- Fixed stub that carries one undriven wheel of a small tracked robot, cantilevered from a side wall.
- Measure everything from the wall's outer face. The wall is 3 mm sheet with a 4.3 mm hole, or a 4.3 mm slot for the wheel that tensions the track.
- The wheel turns on two ball bearings of 5 mm bore. Their inner rings are 6 mm across; the near face of the first lies at 21.9 mm and the far face of the second at 44.1 mm. The wheel must be removable from the outer end.
- Worst load: 100 N across the axle, centred 33 mm from the wall, when the track jams.
- Someone has to hold the stub still, and slide it in its slot, with an ordinary spanner.
- Speed about 100 rpm, dry. Low mass is wanted. 20,000 a year.

The bearings fix the thin end: a 4.98 mm journal that slides into 5 mm bores. At its shoulder the jammed track gives 100 x 11.1 / 12.1 mm³ = 92 MPa, about a third of 6061-T6's yield, so aluminium is enough and steel would only add mass.

Turning from 13 mm hexagon bar leaves the bar's own shape as a 6 mm thick foot. It takes the spanner without any milling, and it spreads the 3.3 N m moment over the thin wall. An M4 thread in the foot takes a screw from behind the wall.

The body is 10 mm across. Just before the shoulder it steps down to 6 mm for 0.6 mm, so that it touches only the bearing's inner ring and not its shield. The journal ends at 44.5 mm, 0.4 mm past the second bearing, so the end screw in its M3 thread keeps the wheel on without clamping it.

CAD program (build123d, mm):

```python
"""Wheel axle. Its foot, which seats on the side plate, lies on z = 0."""

from math import radians, tan
from build123d import *

WALL_Y = 80  # outer face
TRACK_Y, SHEET = 113, 2
WHEEL_GAP = 17
BEARING_FLANGE = 0.6
FOOT_AF, FOOT_L = 13, 6  # a hexagon, for the spanner, spreads the wheel's moment over the plate
AXLE_D, AXLE_STEP_D, AXLE_STEP, JOURNAL_D, END_FLOAT = 10, 6, 0.6, 4.98, 0.4
AXLE_SHOULDER = TRACK_Y - WHEEL_GAP / 2 - SHEET - BEARING_FLANGE - WALL_Y
AXLE_L = AXLE_SHOULDER + WHEEL_GAP + 2 * (SHEET + BEARING_FLANGE) + END_FLOAT
EDGE = 0.3  # lead-in chamfers
M4_TAP, M4_DRILL, M3_TAP, M3_DRILL = 9, 11.5, 7, 8.5  # depths
UP = (Align.CENTER, Align.CENTER, Align.MIN)


def tap_hole(d, pitch, tapped, drilled):
    """A blind thread from z = 0 downward, with the tap drill's hole and point below it."""
    core = (d - pitch) / 2
    with BuildPart(mode=Mode.PRIVATE) as hole:
        with BuildSketch(Plane.XZ):
            Polygon((0, 0), (0, -drilled - core / tan(radians(59))), (core, -drilled), (core, -tapped), (d / 2, -tapped), (d / 2, 0), align=None)
        revolve()
    return hole.part


with BuildPart() as axle:
    with BuildSketch():
        RegularPolygon(FOOT_AF / 2, 6, major_radius=False)
    extrude(amount=FOOT_L)
    Cylinder(AXLE_D / 2, AXLE_SHOULDER - AXLE_STEP, align=UP)
    chamfer(axle.edges().group_by(Axis.Z)[-1], EDGE)
    Cylinder(AXLE_STEP_D / 2, AXLE_SHOULDER, align=UP)  # touches the inner ring only
    Cylinder(JOURNAL_D / 2, AXLE_L, align=UP)
    chamfer(axle.edges().group_by(Axis.Z)[-1], EDGE)
    add(Rot(180, 0, 0) * tap_hole(4, 0.7, M4_TAP, M4_DRILL), mode=Mode.SUBTRACT)
    add(Pos(0, 0, AXLE_L) * tap_hole(3, 0.5, M3_TAP, M3_DRILL), mode=Mode.SUBTRACT)

result = axle.part
```
